- Job: carries the load at the back of a worn load-carrying frame, and folds up when empty.
- Datum: the hinge axis, at the frame's middle.
- Hinge: a fixed 6 mm pin each side, free from 62 to 74 mm from the middle, shared with a 0.5 mm wave washer. The hub between them is 124 mm wide.
- Rest: loaded, it lies on a hub ledge 7.5 mm below the axis, about 55 mm wide, that ends 44.5 mm behind the axis.
- The hub's top fills the space between the pins back to about 30 mm behind the axis.
- A rubber pad under each pin, its top 7.5 mm below the axis, should hold the folded part up.
- Swing: 81 degrees upwards.
- Load: 35 kg walking, 110 kg standing, centred 109 mm behind the axis.
- Boxes have a base of 250 x 200 mm and are lashed with 25 mm straps.
- Outdoors, rain and mud. Weight matters. 200 a year.

The load hangs behind a narrow ledge, so this is a cantilever that has to be light. I mill it from 6061 plate: a 1.2 mm deck on 2 mm ribs, 34 mm apart across the width. It is 15 mm deep as far as 60 mm behind the axis, then tapers to 4 at the rear edge, where little bending is left.

Just behind the ledge, 1,079 N x 64 mm = 69 N m gives about 75 MPa if all ribs share it. A solid bar across the front, 9 mm thick and full depth, bears on the ledge. This bar is the weak spot, because the pins stand 40 mm outside the ledge's ends. On each side the pin pulls down with 782 N, which makes 32 N m, and the load beyond the ledge adds 20. If the bar takes this alone, 52 N m / 338 mm³ = 154 MPa, and 6061-T6 yields at 240. A 6 mm bar would have 231 MPa, which leaves hardly any reserve. The 3 mm more weigh 15 g and are added in front: the bar's front edge is 36 mm behind the axis, about 6 clear of the hub's top.

Two ears, 11.1 mm thick with 6.1 mm holes, straddle the hub. Their corners are rounded to 6 mm and reach 8.1 mm from the axis, so they squeeze the rubber pads by 0.6 as the shelf folds. The deck widens to 276 mm behind the ears. Eight slots of 26 x 5 take the straps. Pocket corners have a radius of 5.5 for the cutter.

The model, in CadQuery:

```python
"""Shelf."""

import cadquery as cq

SHELF_H, SHELF_DECK, SHELF_TIP, SHELF_TAPER_AT, EAR_R = 15, 1.2, 4, -60, 6
SHELF_EAR, SHELF_FRONT, SHELF_FLARE, SHELF_HALF, SHELF_L = (62.2, 73.3), -36, (-20, -110), 138, 218
RIB, RIB_PITCH, RIB_ROWS, RIB_R = 2, 34, (-44, -92, -134, -176), 5.5  # before the first row stands a solid beam, which lies on the hub
SHELF_SLOT = (26, 5)  # for the cargo straps


def outline(corners):
    """A face through corners (u, v) or (u, v, radius)."""
    points = [c[:2] for c in corners]
    face = cq.Sketch().polygon([*points, points[0]])
    for u, v, radius in (c for c in corners if len(c) > 2):
        face = face.reset().vertices(cq.selectors.NearestToPointSelector((u, v, 0))).fillet(radius)
    return face.reset()


def whole(half):
    """The corners of a symmetric outline from those of its right half."""
    return [*half, *[(-c[0], *c[1:]) for c in reversed(half)]]


SHELF_EDGE = [(SHELF_EAR[0], SHELF_FRONT, 5.5), (SHELF_EAR[0], SHELF_H / 2), (SHELF_EAR[1], SHELF_H / 2), (SHELF_EAR[1], SHELF_FLARE[0], 12),
              (SHELF_HALF, SHELF_FLARE[1], 20), (SHELF_HALF, -SHELF_L, 4)]


def shelf_pockets():
    """The fields between the ribs, and the strap slots along the rim."""
    flare = (SHELF_HALF - SHELF_EAR[1]) / (SHELF_FLARE[0] - SHELF_FLARE[1])
    rim = lambda y: min(SHELF_EAR[1] + (SHELF_FLARE[0] - y) * flare - 1.5 * RIB, SHELF_HALF - RIB)
    rows, fields = (*RIB_ROWS, RIB / 2 - SHELF_L), []
    for front, back in zip(rows, rows[1:]):
        front, back = front - RIB / 2, back + RIB / 2
        for k in range(SHELF_HALF // RIB_PITCH):
            inner, outer = k * RIB_PITCH + RIB / 2, (k + 1) * RIB_PITCH - RIB / 2
            near = min(outer, rim(front))
            if near - inner > 2.4 * RIB_R:
                fields.append([(inner, front, RIB_R), (near, front, RIB_R), (min(outer, rim(back)), back, RIB_R), (inner, back, RIB_R)])
            elif rim(back) - inner > 4 * RIB_R:
                fields.append([(inner, back + (rim(back) - inner) / flare, RIB_R), (rim(back), back, RIB_R), (inner, back, RIB_R)])
    fields += [[(-x, y, r) for x, y, r in field] for field in fields]
    pockets = (
        cq.Workplane("XY", origin=(0, 0, SHELF_H / 2 - SHELF_DECK))
        .placeSketch(*[outline(field) for field in fields])
        .extrude(-SHELF_H)
    )
    back_slots = (
        cq.Workplane("XY")
        .pushPoints([(k * RIB_PITCH / 2, 12 - SHELF_L) for k in (-5, -1, 1, 5)])
        .slot2D(*SHELF_SLOT)
        .extrude(SHELF_H, both=True)
    )
    side_slots = (
        cq.Workplane("XY")
        .pushPoints([(side * (SHELF_HALF - 13), (a + b) / 2) for side in (-1, 1) for a, b in zip(rows[-3:], rows[-2:])])
        .slot2D(*SHELF_SLOT, angle=90)
        .extrude(SHELF_H, both=True)
    )
    return pockets, back_slots, side_slots


half = SHELF_H / 2
pockets, back_slots, side_slots = shelf_pockets()
side = [(half, half, EAR_R), (-SHELF_L, half), (-SHELF_L, half - SHELF_TIP), (SHELF_TAPER_AT, -half), (half, -half, EAR_R)]
profile = cq.Workplane("YZ").placeSketch(outline(side)).extrude(SHELF_HALF, both=True)
ear_holes = cq.Workplane("YZ").circle(6.1 / 2).extrude(SHELF_EAR[1] + 1, both=True)

shelf = (
    cq.Workplane("XY")
    .placeSketch(outline(whole(SHELF_EDGE)))
    .extrude(half, both=True)
    .intersect(profile)
    .cut(pockets)
    .cut(back_slots)
    .cut(side_slots)
    .cut(ear_holes)
)

result = shelf
```
